Design the cover over the shoulder motor of a painting robot, 300 a year. The datum is the flat seat on the turret, with its origin on the shoulder axis: x to the rear, y up, z outward.

The seat's outer edge is a band wrapped round three circles: radius 108.9 at (0, 0), 51.9 at (66, −76) and 49.9 at (69, 20). M5 threads are at (110, 0), (0, 100), (−100, 0) and (0, −102). A rubber gasket, 0.8 mm when squeezed, lies between.

The motor's axis is at (46, −49). Its body, 100 square with its corners cut to 100 across, and turned 47°, reaches z = 93; its encoder, 64 across, reaches z = 119. Cables and plugs lie between the motor and the shoulder axis.

Overspray and water jets reach the cover from every side. Fitters take it off to reach the motor, and it bears nothing but its own weight and knocks.

The seat fixes a pear-shaped rim, and the motor fixes the depth. Sand casting in A356 gives that shape without a die; only the rim is faced and drilled.

The side rises 89 mm with 1.2° of draft. From there the cap slopes in by 42 mm up to its top at 132. That works because the square motor body ends near the same height and only the slim encoder goes on. With a 4.5 mm wall the inside top is about 9 mm clear of the encoder. The slope comes closer: it passes 2.4 mm from the encoder's outer edge, if that edge is sharp. The slope also gives wet paint fewer flat places to lie on than a straight-sided drum.

Through screws from the top would have to be about 100 mm long. Open grooves of 8 mm radius lead a key down the side to seats 9 mm above the rim instead, so M5 × 20 is enough. The wall bends inward round each groove. Some places there are thick, and a small void may remain in them.

The part in build123d (millimetres):

```python
"""Shoulder cap. Its rim is on z = 0, which lies 0.8 above the turret's seat, on the squeezed gasket; x and y are those of the seat."""

import math
from functools import cache
from typing import NamedTuple
from build123d import *

DRAFT = 1.2
LEAD_IN = 0.5
SHELL = 4.5  # wall of the cast covers
CLEARANCE = {3: 3.4, 4: 4.5, 5: 5.5, 6: 6.6, 8: 9, 10: 11}
GROOVE_R, GROOVE_FLOOR, GROOVE_BLEND = 8, 9, 1.5
BARREL = [(0, 0, 107), (66, -76, 50), (69, 20, 48)]  # circles that the pear-shaped shoulder wraps
CAP_SIDE = 89
CAP_HEIGHT = 132
CAP_BEVEL = 42
CAP_SCREWS = [(110, 0), (0, 100), (-100, 0), (0, -102)]
DOWN = (Align.CENTER, Align.CENTER, Align.MAX)
SLOPE = math.tan(math.radians(DRAFT))


def behind(plane, z):
    """The same plane, looking back."""
    return Plane(plane.origin + plane.z_dir * z, plane.x_dir, -plane.z_dir)


def moved(plane, x, y=0, turn=0):
    """The plane shifted within itself, then turned about its normal."""
    return Plane(plane.from_local_coords((x, y, 0)), plane.x_dir.rotate(Axis((0, 0, 0), plane.z_dir), turn), plane.z_dir)


class Holes(NamedTuple):
    """A hole pattern. The face looks out of the metal; kind is drill, tap, ream or bore; sink is a counterbore (d, depth) or a countersink (d,)."""
    face: Plane
    spots: list
    d: float
    depth: float
    kind: str = "drill"
    sink: tuple = ()

    def places(self, lift=0):
        return [self.face.location * Pos(x, y, lift) for x, y in self.spots]


def drill(holes):
    """Cuts the named hole patterns into the part being built; bores get their lead-in."""
    for h in holes.values():
        with Locations(*h.places()):
            Cylinder(h.d / 2, h.depth, align=DOWN, mode=Mode.SUBTRACT)
            if h.kind == "bore":
                Cone(h.d / 2 - LEAD_IN, h.d / 2 + LEAD_IN, 2 * LEAD_IN, align=DOWN, mode=Mode.SUBTRACT)
            if len(h.sink) == 2:
                Cylinder(h.sink[0] / 2, h.sink[1], align=DOWN, mode=Mode.SUBTRACT)
            if len(h.sink) == 1:
                Cone(0, h.sink[0] / 2, h.sink[0] / 2, align=DOWN, mode=Mode.SUBTRACT)


def wrap(circles, grow=0):
    """The face inside a band laid anticlockwise round circles (x, y, r); a negative r hollows the band."""
    rings = [(Vector(x, y), r + grow) for x, y, r in circles]
    normals = [math.atan2((b - a).Y, (b - a).X) - math.acos((r - s) / (b - a).length) for (a, r), (b, s) in zip(rings, rings[1:] + rings[:1])]
    spot = lambda k, angle: rings[k][0] + Vector(math.cos(angle), math.sin(angle)) * rings[k][1]
    edges = []
    for k, (_, r) in enumerate(rings):
        first, last = normals[k - 1], normals[k]
        sweep = (last - first) % math.tau - (math.tau if r < 0 else 0)
        edges += [Edge.make_three_point_arc(spot(k, first), spot(k, first + sweep / 2), spot(k, last)), Edge.make_line(spot(k, last), spot((k + 1) % len(rings), last))]
    return Face(Wire(edges))


def stack(plane, *levels, mode=Mode.ADD):
    """A body with straight flanks through (height, outline) levels over a plane."""
    loft([face.moved(plane.offset(z).location) for z, face in levels], ruled=True, mode=mode)


def creases(part, *heights):
    """The level edges of a part at the given heights."""
    return [e for e in part.edges() if any(abs(e.bounding_box().min.Z - z) + abs(e.bounding_box().max.Z - z) < 0.01 for z in heights)]


def screw_grooves(plane, spots, outward, top, grow=0, floor=GROOVE_FLOOR, blend=0):
    """Takes away the open grooves that let a key down the side of a cover to its screws."""
    for spot, angle in zip(spots, outward):
        slot = [(0, 0, GROOVE_R + grow), (30, 0, GROOVE_R + grow)]
        stack(moved(plane, *spot, angle), (floor, wrap(slot)), (top, wrap(slot, (top - floor) * SLOPE)), mode=Mode.SUBTRACT)
        if blend:
            fillet([e for e in edges(Select.NEW) if e.center().Z > floor + 1], blend)


CAP_FLARE = CAP_SIDE * SLOPE  # by which the cap's rim is wider than its shoulder
CAP_HOLES = {"screws": Holes(behind(Plane.XY, 0), [(x, -y) for x, y in CAP_SCREWS], CLEARANCE[5], GROOVE_FLOOR)}


@cache
def shoulder_cap_shell():
    outward = [math.degrees(math.atan2(y, x)) for x, y in CAP_SCREWS]
    with BuildPart() as room:
        stack(Plane.XY, (-1, wrap(BARREL, CAP_FLARE - SHELL)), (CAP_SIDE - 2, wrap(BARREL, -SHELL)), (CAP_HEIGHT - SHELL, wrap(BARREL, -CAP_BEVEL - 2)))
        screw_grooves(Plane.XY, CAP_SCREWS, outward, CAP_HEIGHT, SHELL - 0.5, -2)
    with BuildPart() as cap:
        stack(Plane.XY, (0, wrap(BARREL, CAP_FLARE)), (CAP_SIDE, wrap(BARREL)), (CAP_HEIGHT, wrap(BARREL, -CAP_BEVEL)))
        fillet(creases(cap.part, CAP_SIDE, CAP_HEIGHT), 4)
        screw_grooves(Plane.XY, CAP_SCREWS, outward, CAP_HEIGHT, blend=GROOVE_BLEND)
        add(room.part, mode=Mode.SUBTRACT)
    return cap.part


@cache
def make_shoulder_cap():
    with BuildPart() as cap:
        add(shoulder_cap_shell())
        drill(CAP_HOLES)
    return cap.part


result = make_shoulder_cap()
```
